Two of these hold the pin of a lift's safety pawl, one at each side of the pawl. Take the pin's axis as datum.

The pin is 24.8 mm in diameter and hardened. It must line up through both lugs, stay put in use, and come out for service. The lugs stand on a steel plate whose face is 35 mm from the axis. The plate is 116 mm wide, and the moving parts need 76 mm between the lugs. A cover's back is 78 mm from the axis on the other side.

With a vehicle parked on the locks, each lug takes 18 kN straight down and 7.5 kN away from the plate. Indoors, under a cover. Quantity: 2,400 a year.

Each lug is a short cantilever from the plate, so it is tallest where it is welded: 102 mm, from 32 below the pin to 70 above. In 15 mm S355, 18 kN at 35 mm gives 24 MPa of bending there. The lug narrows toward a rounded outer end, 28 mm from the axis, which leaves 15.5 mm of steel behind the finished hole.

The pin's bearing pressure is 19.5 kN / (15 x 25 mm) = 52 MPa. Welding would pull two finished holes out of line, so the laser cuts the hole at 24 mm, and it is reamed to 25 mm through both lugs afterwards. Cut at the finished size, it would leave the reamer nothing to take off.

An M8 threaded hole from the outer edge to the pin takes a set screw; one, in either lug, holds the pin and can be reached from behind. The profile is laser-cut. At 15 mm thick, the lug leaves 5 mm of plate outside it for the weld.

CAD program (FreeCAD, mm):

```python
"""Lock lug, laid flat: the pin's axis is Z, up is +Y and the plate is toward -X."""

import FreeCAD as App
import Part
from FreeCAD import Vector

COL_D = 200
AXLE_D = 25
REAM_STOCK = 1  # on the diameter; the hole is reamed to AXLE_D through both lugs after welding
LOCK_X = 245
LOCK_PLATE_T = 10
LOCK_FACE = COL_D + LOCK_PLATE_T - LOCK_X
LOCK_LUG_T = 15
LOCK_LUG_BACK = 28


def upright_edges(shape, x, y):
    return [
        e for e in shape.Edges
        if all(abs(v.X - x) < 1e-5 and abs(v.Y - y) < 1e-5 for v in e.Vertexes)
    ]


z0 = -LOCK_LUG_T / 2
outline = Part.makePolygon([
    Vector(LOCK_FACE, -32, z0),
    Vector(LOCK_LUG_BACK, -32, z0),
    Vector(LOCK_LUG_BACK, 18, z0),
    Vector(LOCK_FACE, 70, z0),
    Vector(LOCK_FACE, -32, z0),
])
lug = Part.Face(outline).extrude(Vector(0, 0, LOCK_LUG_T))
lug = lug.makeFillet(18, upright_edges(lug, LOCK_LUG_BACK, -32))
lug = lug.makeFillet(20, upright_edges(lug, LOCK_LUG_BACK, 18))
lug = lug.cut(Part.makeCylinder((AXLE_D - REAM_STOCK) / 2, LOCK_LUG_T + 2, Vector(0, 0, z0 - 1)))

drill = Part.makeCylinder(8 / 2, 2 * 12, Vector(20 - 12, 0, 0), Vector(1, 0, 0))

result = lug.cut(drill)
Part.show(result)
```
